Design the support for two circuit boards over a robot's front right wheel. Coordinates are in mm from the robot's centre (x right, y rearward) and the floor; left and right are as seen from in front of the robot, facing it. The boards' undersides are at z = 155.5. The controller is centred at (183, -97), with M3 holes at (-46, -56), (-46, 56), (46, -41) and (46, 43) from its centre. The second board is centred at (183, -189), with holes on a 92 x 44 rectangle. A post's rear face at y = -220.5 has an upright M5 T-slot at x = 145.75. A side rail's inner face at x = 248.5 has M4 clearance holes at y = -198 and -52, z = 162, with screws entering from outside. The wheel, 151 across and 45 wide, is centred at (192.25, -238, 75.5). Batteries pass below, between y = -65 and 65, up to z = 140. One is needed a year.

The boards lie flat and the fixings stand upright, so a sheet with bent tabs joins them in one piece. It is laser-cut from 2.5 mm 5052-H32, which bends well at a 2.5 mm inside radius, and is powder-coated.

The floor's top is at 149.5 mm, leaving 6 mm under the boards for spacers and soldered pins. Eight 3.4 mm holes follow the boards.

One tab bends down to the post and has a 5.5 mm hole. Two bend up against the rail. Their 5.4 mm holes take clinched M4 nuts, because the screws come from outside and no one has to hold a nut behind the tabs.

The wheel reaches 151 mm high, above the floor of the tray. A notch 56 mm wide clears it by about 5 mm on each side. At the tray's underside the wheel extends back to y = -214, and the notch ends 12 mm behind that.

The part in FreeCAD (millimetres):

```python
"""Board tray. Its underside is z = 0; x and y are those of the frame."""

import math

import FreeCAD as App
import Part
from FreeCAD import Vector

LEG = 35
WALL = 1.5
M3_HOLE = 3.4
M5_HOLE = 5.5
CLINCH_HOLE = {4: 5.4, 5: 6.4}
WIDTH = 500
LENGTH = 514
POST_FACE = LENGTH / 2 - WALL
INNER_X = 145.75
BOARDS_X = 183
CONTROLLER, CONTROLLER_HOLES, CONTROLLER_Y = (100, 120), ((-46, -56), (-46, 56), (46, -41), (46, 43)), -97
OPTO_HOLES = (92, 44)
OPTO_Y = -189
TRAY_SHEET, TRAY_BEND = 2.5, 2.5
TRAY_LEFT, TRAY_REAR = BOARDS_X - CONTROLLER[0] / 2, CONTROLLER_Y + CONTROLLER[1] / 2
TRAY_FRONT = LEG - POST_FACE
TRAY_RIGHT = WIDTH / 2 - WALL
TAB_WIDTH, TAB_LENGTH, TAB_HOLE_AT, SIDE_TAB_Y = 14, 22, 15, (-198, -52)
WHEEL_NOTCH = (164, 220, -202)


def grid(size, x=0, y=0):
    """The four corners of a rectangle of holes."""
    return [(x + i * size[0] / 2, y + j * size[1] / 2) for i in (-1, 1) for j in (-1, 1)]


TRAY_HOLES = [(BOARDS_X + x, CONTROLLER_Y + y) for x, y in CONTROLLER_HOLES] + grid(OPTO_HOLES, BOARDS_X, OPTO_Y)
TRAY_SETBACK = TRAY_SHEET + TRAY_BEND


def tray_floor():
    """The flat middle of the tray, up to where its bends begin."""
    right, front = TRAY_RIGHT - TRAY_SETBACK, TRAY_FRONT + TRAY_SETBACK
    floor = Part.makeBox(right - TRAY_LEFT, TRAY_REAR - front, TRAY_SHEET, Vector(TRAY_LEFT, front, 0))
    notch = Part.makeBox(WHEEL_NOTCH[1] - WHEEL_NOTCH[0], 40, TRAY_SHEET,
                         Vector(WHEEL_NOTCH[0], WHEEL_NOTCH[2] - 40, 0))
    upright = [e for e in notch.Edges if e.BoundBox.ZLength > TRAY_SHEET / 2]
    notch = notch.makeFillet(4, upright)
    holes = [Part.makeCylinder(M3_HOLE / 2, TRAY_SHEET, Vector(x, y, 0)) for x, y in TRAY_HOLES]
    return floor.cut([notch] + holes)


def tab(root, outward, up, hole):
    """A right-angled tab of the tray; root is the middle of its bend's start, on the face that becomes its outside."""
    rise = Vector(0, 0, up)
    across = outward.cross(rise)

    def at(x, y, z=0):
        return root + outward * x + rise * y + across * z

    def bend(radius):
        points = [at(radius * math.sin(a), TRAY_SETBACK - radius * math.cos(a), -TAB_WIDTH / 2)
                  for a in (0, math.pi / 4, math.pi / 2)]
        return Part.Arc(*points).toShape()

    side = -TAB_WIDTH / 2
    leg = Part.makePolygon([
        at(TRAY_SETBACK, TRAY_SETBACK, side),
        at(TRAY_SETBACK, TAB_LENGTH, side),
        at(TRAY_BEND, TAB_LENGTH, side),
        at(TRAY_BEND, TRAY_SETBACK, side),
    ])
    start = Part.makeLine(at(0, TRAY_SHEET, side), at(0, 0, side))
    profile = Part.Wire([bend(TRAY_SETBACK)] + leg.Edges + [bend(TRAY_BEND), start])
    bent = Part.Face(profile).extrude(across * TAB_WIDTH)
    return bent.cut(Part.makeCylinder(hole / 2, 2 * TRAY_SETBACK, at(0, TAB_HOLE_AT), outward))


tabs = [tab(Vector(INNER_X, TRAY_FRONT + TRAY_SETBACK, TRAY_SHEET), Vector(0, -1, 0), -1, M5_HOLE)]
for y in SIDE_TAB_Y:
    tabs.append(tab(Vector(TRAY_RIGHT - TRAY_SETBACK, y, 0), Vector(1, 0, 0), 1, CLINCH_HOLE[4]))

result = tray_floor().multiFuse(tabs).removeSplitter()
Part.show(result)
```
